A round sheet-metal cover closes the motor bay on a robot's shoulder, and the joint between them must keep out coolant mist and grinding dust to IP54. You are designing the seal.

On the casting there is a machined ring face around a bay 146 mm across; it is flat out to 180 mm and beyond. The cover is 1.5 mm aluminium. Its flange is flat from 156 to 180 mm diameter, and inside that it curves away. Four M4 screws on a 168 circle, 90° apart, pull the cover down. It comes off for motor service, so the seal should survive being lifted. The yearly need is 800.

The cover presses only where its flange is flat, so the seal is a flat ring from 156 to 180 mm. Rubber further in would lie under the curve and seal nothing.

I choose NBR, since coolant and grease both reach it, and I take it as soft closed-cell sponge. Solid rubber, 1 mm thick and squeezed to 0.8, is too stiff for this flange. If it could spread freely, the squeeze would take about 1 MPa, which is 6.3 kN over the whole ring, or 12 N on each millimetre round it. A band 12 mm wide and 1 mm thick can hardly spread between its two faces, and takes several times as much. Even the lower load, which acts 6 mm out from where the flange curves away, would stress the 1.5 mm sheet to 12 × 6 / (1.5² / 6) = 192 MPa, while soft aluminium yields near 100. So the flange would bend up between the screws, and a solid ring couldn't be relied on for IP54.

The sponge is 3 mm thick and squeezed to 2. That takes about 0.1 MPa, at most a tenth of the load, and fills the small unevenness of a thin flange. It puts 1.2 N on each millimetre, and the sheet then bears 1.2 × 6 / (1.5² / 6) = 19 MPa, well below its yield. A steel spacer round each screw, 7 mm across and 2 mm long, stops the squeeze there. The cover so stands 2 mm off the casting, and an M4 × 10 screw still has 10 − 2 − 1.5 = 6.5 mm in its thread.

The four holes are 7.5 mm, to clear the spacers, and lie in the middle of the 12 mm band, which leaves 2.25 mm of sponge on each side. The screws are put through the cover first, then take the loose spacers and the ring. They keep it in place while the cover goes on, so it needs no glue and can be lifted and used again.

A flat ring with four holes is die-cut from sheet in one stroke.

The part in build123d (millimetres):

```python
"""Shoulder cover gasket."""

import math
from collections import namedtuple
from build123d import *

def polar(radius, *angles):
    return [(radius * math.cos(math.radians(a)), radius * math.sin(math.radians(a))) for a in angles]


def circle_of(count, diameter, start=0.0):
    return polar(diameter / 2, *(start + 360 * k / count for k in range(count)))


def facing(way, x=0.0, y=0.0, z=0.0):
    """The plane through a point that looks along +X, -Y and so on."""
    normal = [float(way[0] + "1") * (way[1] == axis) for axis in "XYZ"]
    return Plane((x, y, z), x_dir=(0, 1, 0) if way[1] == "X" else (1, 0, 0), z_dir=normal)


Holes = namedtuple("Holes", "plane points d depth kind through", defaults=("drill", False))
GASKET_T = 3  # closed-cell NBR sponge, squeezed to 2
SPACER_HOLE = 7.5  # clears the steel spacer round each screw, 7 across and 2 long, which stops the squeeze
J2_AHEAD, J2_HEIGHT = 170, 485
SHOULDER_FAR = 70.5
J2_BAY = 146
J2_COVER_HOLES = Holes(facing("+Y", J2_AHEAD, SHOULDER_FAR, J2_HEIGHT), circle_of(4, J2_BAY + 22, 45), 4, 10, "tap", True)
bore_d = J2_BAY + 10
od = J2_BAY + 34
points = J2_COVER_HOLES.points

with BuildPart() as gasket:
    with BuildSketch():
        Circle(od / 2)
        Circle(bore_d / 2, mode=Mode.SUBTRACT)
        with Locations(*points):
            Circle(SPACER_HOLE / 2, mode=Mode.SUBTRACT)
    extrude(amount=GASKET_T)

result = gasket.part
```
